- Raises a DIN rail with a circuit breaker above a mounting plate, so that the breaker's operating shaft passes over a circuit board.
- Datum: top of the plate (z = 0), centre of the rail.
- Rail: 35 x 7.5, 85 long, running along y. Its back must lie at z = 37.6; M4 screws go through its slots at y = ±25.
- Plate: two M4 studs at y = ±51.
- The rail carries about 0.45 kg. The shaft runs along y at z = 106, and turning the handle puts 0.35 N m on it.
- The rail must be fitted from above; there is no access underneath once the bracket is mounted.
- Dry inside a closed hood. 20,000 a year.

A saddle does this with one piece of sheet: two feet, two legs and a flat top at 37.6 mm. I fold it from 1.9 mm galvanised steel, which needs no paint in a dry hood.

The top is 80 mm long, so it supports the 85 mm rail almost to its ends. Two holes, 50 mm apart, take clinched M4 nuts. They stay put under the top, and the rail is screwed on from above. The feet run out 18 mm beyond the legs, in line with the rail, and drop over the two studs through 5.5 mm holes.

Turning the handle tries to tip the saddle sideways. Across its 44 mm width, 0.35 N m needs only 0.35 / 0.022 = 16 N from the nuts. The blank is a plain strip with four parallel bends, so it is blanked and pierced in a tool and then folded.

CAD program (FreeCAD, mm):

```python
"""Breaker bracket. A saddle under the DIN rail: it lifts the lever's axis, and so the isolator's shaft, over the master board."""

import FreeCAD as App
import Part
from FreeCAD import Vector

SHEET = 1.21
HEAVY = 1.9
CLEAR = {3: 3.4, 4: 4.5, 5: 5.5, 6: 6.6, 8: 9}  # clearance holes by thread
CLINCH = {4: (5.4, 7.9, 2), 5: (6.4, 8.7, 2), 6: (8.7, 11, 4)}  # shank, body, height
FLOOR_Z = 7.7
FLOOR_TOP = FLOOR_Z + SHEET
BREAKER_Z = 54
DIN_H = 7.5
DIN_SCREWS = 50
SADDLE_L, SADDLE_W, SADDLE_H, SADDLE_FOOT, SADDLE_STUD = 80, 44, BREAKER_Z - DIN_H - FLOOR_TOP, 18, 11  # the bracket under the rail


def holes(d, points, z=0, reach=10):
    """Punches through a sheet that lies at height z."""
    return [Part.makeCylinder(d / 2, 2 * reach, Vector(x, y, z - reach)) for x, y in points]


def folded(outline, t, length):
    """Bent sheet: its sharp outline lies in the YZ plane, and it runs half the length to each side."""
    points = [Vector(-length / 2, y, z) for y, z in outline]
    sheet = Part.Face(Part.makePolygon(points + points[:1])).extrude(Vector(length, 0, 0))
    end = max(y for y, z in outline)
    height = max(z for y, z in outline)
    # outside of the bends, then inside
    for radius, levels in ((2 * t, (0, height)), (t, (t, height - t))):
        bends = [
            e for e in sheet.Edges
            if e.BoundBox.XLength > length / 2
            and abs(e.CenterOfMass.y) < end - 0.01
            and any(abs(e.CenterOfMass.z - level) < 0.01 for level in levels)
        ]
        sheet = sheet.makeFillet(radius, bends)
    return sheet


def pair(y):
    return [(0, -y), (0, y)]


BREAKER_FEET = pair(SADDLE_L / 2 + SADDLE_STUD)

outer, inner = SADDLE_L / 2, SADDLE_L / 2 - HEAVY
toe, top = SADDLE_L / 2 + SADDLE_FOOT, SADDLE_H - HEAVY / 2
outline = [
    (-toe, 0), (-inner, 0), (-inner, SADDLE_H - HEAVY), (inner, SADDLE_H - HEAVY), (inner, 0), (toe, 0),
    (toe, HEAVY), (outer, HEAVY), (outer, SADDLE_H), (-outer, SADDLE_H), (-outer, HEAVY), (-toe, HEAVY),
]
part = folded(outline, HEAVY, SADDLE_W)
part = part.cut(holes(CLEAR[5], BREAKER_FEET) + holes(CLINCH[4][0], pair(DIN_SCREWS / 2), top))

result = part
Part.show(result)
```
